Behind our machine a fixed guard encloses a ram that shoots backwards. I need its floor, and the same piece turned over should serve as the roof: 120 a year.

Measure from the rear face of the machine's columns and from the guard's underside.
- Two steel cheeks stand at the sides, 1478 mm apart inside. Their front flanges, with the bends, take up the first 6 mm behind the columns.
- A clear rear pane, about 5 kg, bears on the guard 590.5 mm back. Along the bottom it has six M5 screws at 280 mm pitch, 20 mm up.
- The cabinet's back panel ends 25 mm below the guard's underside. Its outer face is 2 mm behind the columns. No hand may get through that gap.

The guard is welded and powder coated, and stands in an aisle.

A flat sheet 1478 mm wide would drum and sag, and the job needs edges at front and rear anyway. So it is 1.5 mm DC01, cut by laser and folded twice, then welded between the cheeks.

The front edge is folded 20 mm down past the underside. It leaves only 5 mm above the cabinet's back panel, too little for a hand. Its front face lies 6 mm behind the columns, clear of the cheeks' bends.

The rear edge is folded 35 mm up and ends flush at 590.5 mm, so the pane lies flat on it. Six 7.1 mm holes at 280 mm pitch, 20 mm up, take M5 rivet nuts, since 1.5 mm of sheet can't hold a thread.

All holes are symmetrical about the middle. Turned over about the front-to-back axis, the same piece is the roof, and one program cuts both.

Left as the laser cuts it, the free edge of the 20 mm fold could cut a hand in the aisle. So all cut edges are brushed round by 0.3 mm before folding, which also helps the powder to cover them. The model draws them sharp.

The model, in FreeCAD:

```python
"""Guard deck."""

import FreeCAD as App
import Part
from FreeCAD import Vector

BACK = Vector(0, 1, 0)
SIDES = (-1, 1)
RIVET_NUT = {3: 5.1, 4: 6.1, 5: 7.1, 8: 11.1}
DEPTH = 1740
REAR = 1130  # back of the cabinet and the columns
THIN = 1.5
DRAWER_OUT = 10
GUARD_HALF = 742
GUARD_H = 528
GUARD_T = 3
GUARD_ARM = 40
PANE_T = 5
PANE_SCREW_Z = (GUARD_H - GUARD_ARM) / 2
GUARD_D = DEPTH - DRAWER_OUT - THIN - 3 - PANE_T - REAR  # the overall depth runs from the drawer's front to the screws of the rear pane
REAR_PANE_SCREWS = [(x, GUARD_D, s * PANE_SCREW_Z) for s in SIDES for x in range(-700, 701, 280)]


def holes(shape, points, way, d, depth):
    """Round holes in the face that looks along way."""
    return shape.cut([Part.makeCylinder(d / 2, depth, Vector(*p), -way) for p in points])


def outline(x, corners):
    """A face at x through square corners (y, z) or (y, z, radius)."""
    points = [Vector(x, c[0], c[1]) for c in corners]
    edges = []
    last = points[-1]
    for i, corner in enumerate(corners):
        p = points[i]
        if len(corner) > 2:
            radius = corner[2]
            to_previous = (points[i - 1] - p).normalize() * radius
            to_next = (points[(i + 1) % len(points)] - p).normalize() * radius
            start, end = p + to_previous, p + to_next
            center = p + to_previous + to_next
            middle = center + (p - center).normalize() * radius
            edges.append(Part.LineSegment(last, start).toShape())
            edges.append(Part.Arc(start, middle, end).toShape())
            last = end
        else:
            edges.append(Part.LineSegment(last, p).toShape())
            last = p
    return Part.Face(Part.Wire(edges))


def make_guard_deck():
    """The floor; turned over, it is the roof. y runs back from the rear face of the columns, z up from the guard's middle, which is 264 above its underside.
    All cut edges are brushed round by 0.3 before folding; drawn sharp."""
    front, z = 2 * GUARD_T + THIN, -GUARD_H / 2
    # The inside radius is one thickness.
    section = outline(GUARD_T - GUARD_HALF, [
        (front, z - 20),
        (front, z, THIN),
        (GUARD_D, z, 2 * THIN),
        (GUARD_D, z + GUARD_ARM - 5),
        (GUARD_D - THIN, z + GUARD_ARM - 5),
        (GUARD_D - THIN, z + THIN, THIN),
        (front - THIN, z + THIN, 2 * THIN),
        (front - THIN, z - 20),
    ])
    deck = section.extrude(Vector(2 * (GUARD_HALF - GUARD_T), 0, 0))
    return holes(deck, [p for p in REAR_PANE_SCREWS if p[2] < 0], BACK, RIVET_NUT[5], THIN)


result = make_guard_deck()
Part.show(result)
```
